A radio receiver has to ride on top of a quadcopter's flight controller board, and this piece joins the two. The datum is the centre of the board's upper face.

- The board is 22 mm wide (x) and 42 mm long (y). Its four screws, with heads 4 mm across, are at (±7, ±18) and must stay free.
- The half at negative x carries the solder joints of a socket; keep off it.
- The receiver is a smooth sleeved block, 17 x 30 x 5 mm and 3.5 g, centred at x = 9.3, y = 0. It overhangs the board's edge.
- A crash loads it with about 1 N.
- The video transmitter hangs 9.8 mm above the board.

One per craft, 100 a year.

Only a strip is available: from the receiver's inner edge at x = 0.8 to the board's edge at x = 11. I fill most of it with a pad 9 mm wide, laid flush with the board's edge. It then covers x = 2 to 11, so the receiver's centre at 9.3 lies over it and the block doesn't tip off.

The length is 20 mm. The pad's ends stay 6 mm short of the screw heads, so a driver reaches them without touching the adhesive.

Double-sided foam, 1 mm thick, takes up small unevenness and keeps the receiver off the board. With the 5 mm receiver it leaves 3.8 mm below the transmitter. Its 180 mm² carries 1 N at under 0.006 MPa on average. The receiver's centre lies 2.8 mm outboard of the pad's, so a pull straight off the board peaks at about 0.016 MPa along the pad's outer edge, still little for foam tape. The outline is cut by laser, with 1 mm corner radii so that the corners don't lift.

The model, in FreeCAD:

```python
"""Receiver foam. The origin is the centre of its underside, which lies at x = 6.5, y = 0 on the board."""

import FreeCAD as App
import Part
from FreeCAD import Vector

RECEIVER_FOAM = (9, 20, 1)


def make_pad(width, length, thickness):
    """A flat pad with 1 mm corner radii, standing on z = 0."""
    pad = Part.makeBox(width, length, thickness, Vector(-width / 2, -length / 2, 0))
    corners = [
        e for e in pad.Edges
        if e.BoundBox.ZLength > thickness / 2 and abs(e.CenterOfMass.z - thickness / 2) < 1e-6
    ]
    return pad.makeFillet(1, corners)


result = make_pad(*RECEIVER_FOAM)
Part.show(result)
```
